- Lower half of a lockable pivot between a lamp's upright and its arm.
- Datum: pivot axis and joint plane; angles run from this half's neck, seen from the joint.
- The upright ends in a nose, Ø11.95 × 14 mm. Its shoulder is 40 mm from the pivot and its axis 6.5 mm behind the joint plane. An M5 cone-point screw enters its seat from the joint's side, 6 mm from the shoulder.
- The arm's half is a Ø42 disc with 60 radial teeth at radii 17–20.5 mm and a Ø10 centre bore. Its neck starts at radius 21.6 mm.
- Its chamber (radii 7–16.5 mm, 12.5 mm deep) is free from 171° to 283° with the arm up, and from 225° to 337° with it down. This half must stop the arm at both ends.
- An M6 bolt is fixed in this half. A Ø8.5 spring round it pushes the halves apart.
- A Ø4.4 loom crosses from neck to neck and leaves this neck through a Ø8 bush.
- Loads: 13 N·m held; 64 N·m estimated at the stop if the arm drops.
- 3,000 a year.

Teeth, chamber and stop all open towards the joint, so a zinc die casting forms them in one shot, with 2° of draft and a side core for the neck. At 3,000 a year that beats cutting 60 teeth.

The socket is reamed to Ø12, 15.5 mm deep. At its inner end the neck is about Ø16.8 outside: 13 N·m / 344 mm³ = 38 MPa.

The sector that stays free at both ends of the swing is 58° wide, and the stop lug fills it. It spans radii 7.5–16 mm and stands 7 mm high. A dropped arm brings 64 N·m / 11.75 mm = 5.4 kN, or about 64 MPa of shear over 85 mm². Its root is rounded to 0.8 mm, and a cored hole keeps its walls more even. First castings need a drop test.

A 7 mm spigot, Ø9.8 at its base, centres the other half and seats the spring. The M6 thread runs the full 24.5 mm through boss and spigot.

The model, in CadQuery:

```python
"""Fixed knuckle."""

from math import cos, radians, sin, tan
import cadquery as cq

NOSE_D = 12
CHAMFER = 0.6
REAM_STOCK, REAM_SHORT = 0.2, 0.5  # what a reamer takes; how far it stops from the drill's cone
LOCK_AT = 6
NECK_LOCK = dict(d=5, pitch=0.8, length=6, seat=5)  # ISO 4027 M5x6
DISC_D, DISC_H, DISC_EDGE, BOSS_D, BOSS_H = 42, 16, 7, 20, 1.5
NECK_L, NECK_END_D, WAIST_D, WAIST_AT, BULGE_D, BULGE_AT, NECK_BLEND = 40, 16.5, 16, 23, 21.5, 34, 6
NECK_GAP, KNUCKLE_OPEN = 0.6, 99.5  # each neck clears the other disc; angle between the necks
NECK_DROP = 6.5  # from the joint plane to each neck's axis, so that the neck meets its disc as a closed tube
CHAMBER_D, CHAMBER_H, CHAMBER_FILLET, HUB_D, DRAFT = 33, 12.5, 0.5, 14, 2
SPIGOT_D, SPIGOT_H, SPIGOT_PLAY = 10, 7, 0.2
TEETH, TOOTH_SPAN, TOOTH_CREST, TOOTH_ROOT, FLANK = 60, (17, 20.5), 0.1, 1, 30  # greased Hirth teeth, pointed so that they find their mesh
LUG_AT, LUG_ANGLE, LUG_SPAN, LUG_H, LUG_FILLET = 254, 58, (7.5, 16), 7, 0.8  # stop lug; it catches the arm if that is let go while slack
LUG_CORE, LUG_CORE_L, LUG_CORE_R = 4.8, 20, 12  # cored hole that keeps the lug's walls even
PORT_D, PORT_MOUTH, NECK_SOCKET = 8.2, 11.4, 15.5  # cord port; the neck's hole as cast, and its reamed depth
TAP_CORE = 3.2  # screw hole as cast
BOLT_D = 6
TOOTH_STEP = 360 / TEETH


def polar(r, angle):
    return r * cos(radians(angle)), r * sin(radians(angle))


def slope(angle):
    return tan(radians(angle))


NECK_AXIS = (0, 0, -NECK_DROP)


def reamed(d, depth):
    """A socket for a nose, with a chamfered mouth."""
    drill_r, drill_end = (d - REAM_STOCK) / 2, NECK_L - depth - REAM_SHORT
    return (
        cq.Workplane("XY", origin=NECK_AXIS)
        .polyline([
            (NECK_L, 0),
            (NECK_L, d / 2 + CHAMFER),
            (NECK_L - CHAMFER, d / 2),
            (NECK_L - depth, d / 2),
            (NECK_L - depth, drill_r),
            (drill_end, drill_r),
            (drill_end - drill_r * slope(31), 0),
        ])
        .close()
        .revolve(360, (0, 0, 0), (1, 0, 0))
    )


def wedge(span, angle, z0, z1):
    """A rib along x: its flanks are radial at z = 0 and lean in as they rise."""
    sections = []
    for z in (z0, z1):
        lean = z * slope(DRAFT)
        near, far = span[0] + lean, span[1] - lean
        corners = (near, -1), (far, -1), (far, 1), (near, 1)
        points = [cq.Vector(x, side * (x * slope(angle / 2) - lean), z) for x, side in corners]
        sections.append(cq.Wire.makePolygon(points, close=True))
    return cq.Workplane(obj=cq.Solid.makeLoft(sections))


def tooth():
    """A Hirth tooth along x: half a pitch thick at z = 0, with flanks and crest that point at the pivot."""
    height = 2 * TOOTH_ROOT
    half = height * slope(FLANK)
    section = cq.Wire.makePolygon(
        [cq.Vector(0, 0, 0), cq.Vector(0, -half, -height), cq.Vector(0, half, -height)], close=True
    )
    crest = max(section.Vertices(), key=lambda v: v.Center().z)
    face = cq.Face.makeFromWires(section.fillet2D(TOOTH_CREST, [crest]))
    length = DISC_D / 2
    rise = length * slope(TOOTH_STEP / 4) / slope(FLANK)
    prism = cq.Solid.extrudeLinear(face, cq.Vector(length, 0, rise))
    return cq.Workplane(obj=prism).intersect(wedge(TOOTH_SPAN, 2 * TOOTH_STEP, -height, height))


def knuckle_blank():
    """The outside of a knuckle half: the disc below z = 0, drafted both ways from the neck, which lies along x."""
    r, draft = DISC_D / 2, slope(DRAFT)
    disc = (
        cq.Workplane("XZ")
        .polyline([
            (0, 0),
            (0, -DISC_H),
            (r - (DISC_H - NECK_DROP) * draft, -DISC_H),
            (r, -NECK_DROP),
            (r - NECK_DROP * draft, 0),
        ])
        .close()
        .revolve(360, (0, 0, 0), (0, 1, 0))
        .edges("<Z")
        .fillet(DISC_EDGE)
    )
    boss = cq.Solid.makeCone((BOSS_D - BOSS_H) / 2, BOSS_D / 2, BOSS_H, cq.Vector(0, 0, -DISC_H - BOSS_H))
    section = (
        cq.Sketch()
        .polygon([
            (HUB_D, 0),
            (NECK_L, 0),
            (NECK_L, NECK_END_D / 2),
            (BULGE_AT, BULGE_D / 2),
            (WAIST_AT, WAIST_D / 2),
            (HUB_D, WAIST_D / 2),
            (HUB_D, 0),
        ])
        .vertices(cq.selectors.BoxSelector((WAIST_AT - 1, 1, -1), (BULGE_AT + 1, BULGE_D, 1)))
        .fillet(NECK_BLEND)
    )
    neck = cq.Workplane("XY", origin=NECK_AXIS).placeSketch(section).revolve(360, (0, 0, 0), (1, 0, 0))
    return disc.union(boss).union(neck)


def disc_room():
    """The room that the other half's disc turns in."""
    r = DISC_D / 2 + NECK_GAP
    return cq.Solid.makeCone(r, r + DISC_H * slope(DRAFT), DISC_H, cq.Vector(0, 0, -TOOTH_ROOT))


def cord_port():
    """The cored hole along the neck: wide where it will be reamed, narrow where it enters the chamber."""
    step, draft = NECK_L - NECK_SOCKET, slope(DRAFT)
    return (
        cq.Workplane("XY", origin=NECK_AXIS)
        .polyline([
            (HUB_D, 0),
            (NECK_L, 0),
            (NECK_L, PORT_MOUTH / 2),
            (step, PORT_MOUTH / 2 - NECK_SOCKET * draft),
            (step, PORT_D / 2 + (step - HUB_D) * draft),
            (HUB_D, PORT_D / 2),
        ])
        .close()
        .revolve(360, (0, 0, 0), (1, 0, 0))
    )


def chamber():
    """The room round the hub, divided by the rib that carries the stop lug."""
    lean = CHAMBER_H * slope(DRAFT)
    rib = wedge((HUB_D / 4, DISC_D / 2), LUG_ANGLE, -DISC_H, 0).rotate((0, 0, 0), (0, 0, 1), LUG_AT)
    return (
        cq.Workplane("XZ")
        .polyline([
            (HUB_D / 2, 0),
            (HUB_D / 2 + lean, -CHAMBER_H),
            (CHAMBER_D / 2 - lean, -CHAMBER_H),
            (CHAMBER_D / 2, 0),
        ])
        .close()
        .revolve(360, (0, 0, 0), (0, 1, 0))
        .cut(rib)
        .edges("not >Z")
        .fillet(CHAMBER_FILLET)
    )


def stop_lug():
    """A sector along x that fills the other half's chamber from hub to rim, rounded into its rib."""
    (near, far), lean, root = LUG_SPAN, (LUG_H + TOOTH_ROOT) * slope(DRAFT), -TOOTH_ROOT
    inner, outer = HUB_D / 4, HUB_D / 4 + DISC_D / 2
    section = (
        cq.Sketch()
        .polygon([
            (inner, root - TOOTH_ROOT),
            (outer, root - TOOTH_ROOT),
            (outer, root),
            (far, root),
            (far - lean, LUG_H),
            (near + lean, LUG_H),
            (near, root),
            (inner, root),
            (inner, root - TOOTH_ROOT),
        ])
        .vertices(cq.selectors.BoxSelector((HUB_D / 2, root - 0.1, -1), (CHAMBER_D / 2, root + 0.1, 1)))
        .fillet(LUG_FILLET)
    )
    return (
        cq.Workplane("XZ")
        .placeSketch(section)
        .revolve(360, (0, 0, 0), (0, 1, 0))
        .intersect(wedge((HUB_D / 4, DISC_D / 2), LUG_ANGLE, root, LUG_H))
    )


def knuckle_casting():
    """A toothed half, with the spigot and the stop lug."""
    back, draft = DISC_H + BOSS_H, slope(DRAFT)
    r, height = (SPIGOT_D - SPIGOT_PLAY) / 2, TOOTH_ROOT + SPIGOT_H
    spigot = cq.Solid.makeCone(r, r - height * draft, height, cq.Vector(0, 0, -TOOTH_ROOT))
    spigot_root = cq.selectors.BoxSelector(
        (-1.1 * r, -1.1 * r, -TOOTH_ROOT - 0.1), (1.1 * r, 1.1 * r, -TOOTH_ROOT + 0.1), boundingbox=True
    )
    one_tooth = tooth().val()
    teeth = (
        cq.Workplane("XY")
        .polarArray(0, KNUCKLE_OPEN / 2 - TOOTH_STEP / 4, 360, TEETH)
        .eachpoint(lambda loc: one_tooth.moved(loc))
    )
    lug_core = cq.Solid.makeCone(
        LUG_CORE / 2 - LUG_CORE_L * draft,
        LUG_CORE / 2,
        LUG_CORE_L,
        cq.Vector(*polar(LUG_CORE_R, LUG_AT), LUG_H - LUG_CORE_L),
    )
    bolt_core = cq.Solid.makeCone(
        TAP_CORE / 2, TAP_CORE / 2 + 2 * back * draft, 2 * back, cq.Vector(0, 0, -back)
    )
    return (
        knuckle_blank()
        .cut(disc_room())
        .union(spigot)
        .edges(spigot_root)
        .fillet(TOOTH_ROOT)
        .cut(chamber())
        .cut(cord_port())
        .union(teeth)
        .union(stop_lug().rotate((0, 0, 0), (0, 0, 1), LUG_AT))
        .cut(lug_core)
        .cut(bolt_core)
    )


lock_hole = (
    cq.Workplane("XY", origin=(NECK_L - LOCK_AT, 0, -NECK_DROP))
    .circle(NECK_LOCK["d"] / 2)
    .extrude(BULGE_D)
)

result = (
    knuckle_casting()
    .faces("<Z")
    .workplane(origin=(0, 0, 0))
    .hole(BOLT_D)
    .cut(reamed(NOSE_D, NECK_SOCKET))
    .cut(lock_hole)
)
```
